- Seals and protects the lead where it leaves a servo's case. Datum: the lead's axis in the outer face of the end wall, x outwards.
- Wall: aluminium, 1.3 mm thick, with an opening 5.7 wide and 3.0 high, centred on the axis and open at the bottom.
- Below: a flat cover closes the opening at z = -1.5 and clamps upwards. Nothing may reach lower inside or outside the wall.
- Lead: three cores side by side, 3.9 x 1.3 mm in all.
- Outside there is 8 mm before the lead has to bend.
- Use: the lead is tugged and bent whenever the car is worked on; it must not chafe on the metal edge or pull out.
- Grit, damp, some grease.
- 20,000 a year.

The cover's clamping can do the sealing if the piece is soft and a little too big. So it is moulded in nitrile rubber, which bears grease. Its neck is drawn 6.05 x 3.35 mm for an opening of 5.7 x 3.0, and is squeezed by 0.35 both ways when the case closes.

Flanges 0.9 mm thick lie on both sides of the wall and hold it against a tug. They reach 0.9 past the opening at the top and sides, but end level with it at the bottom, where the cover lies.

The slot for the lead is 3.75 x 1.15, 0.15 under the three cores each way, so it grips them and closes round them. Outside, a sleeve runs out to 5.9 mm with a slight taper. It moves the bend away from the metal edge and spreads it.

CAD program (OpenSCAD, mm):

```openscad
// Grommet. Drawn free: case and cover squeeze its neck, and its slot grips the lead. Its origin lies on the lead's axis, in the end wall's outer face.

$fn = 96;

WALL = 1.3;
EDGE_R = 0.35;
CORE_D = 1.3;
NOTCH_W = 5.7;
NOTCH_H = 3;
GROMMET_LIP = 0.9;
GROMMET_OUT = 5.9;
GROMMET_TAPER = 1;
GROMMET_SQUEEZE = 0.35;
CORE_SQUEEZE = 0.15;

flange_w = NOTCH_W + 2 * GROMMET_LIP;
flange_h = NOTCH_H + GROMMET_LIP;
eps = 0.01;

module flange() {
    linear_extrude(GROMMET_LIP)
        translate([0, GROMMET_LIP / 2])
            offset(r = EDGE_R)
                square([flange_w - 2 * EDGE_R, flange_h - 2 * EDGE_R], center = true);
}

module nose() {
    r = 2 * EDGE_R;
    hull()
        for (x = [-1, 1], y = [-1, 1])
            translate([x * (NOTCH_W / 2 - r), y * (NOTCH_H / 2 - r), 0])
                cylinder(h = GROMMET_OUT, r1 = r, r2 = r - GROMMET_OUT * tan(GROMMET_TAPER));
}

module slot(w, h) {
    hull()
        for (x = [-1, 1])
            translate([x * (w - h) / 2, 0])
                circle(d = h);
}

rotate([90, 0, 90])
    difference() {
        union() {
            translate([0, 0, -WALL])
                linear_extrude(WALL)
                    square([NOTCH_W + GROMMET_SQUEEZE, NOTCH_H + GROMMET_SQUEEZE], center = true);
            flange();
            translate([0, 0, -WALL])
                mirror([0, 0, 1])
                    flange();
            nose();
        }
        linear_extrude(2 * (GROMMET_OUT + eps), center = true)
            slot(3 * CORE_D - CORE_SQUEEZE, CORE_D - CORE_SQUEEZE);
    }
```
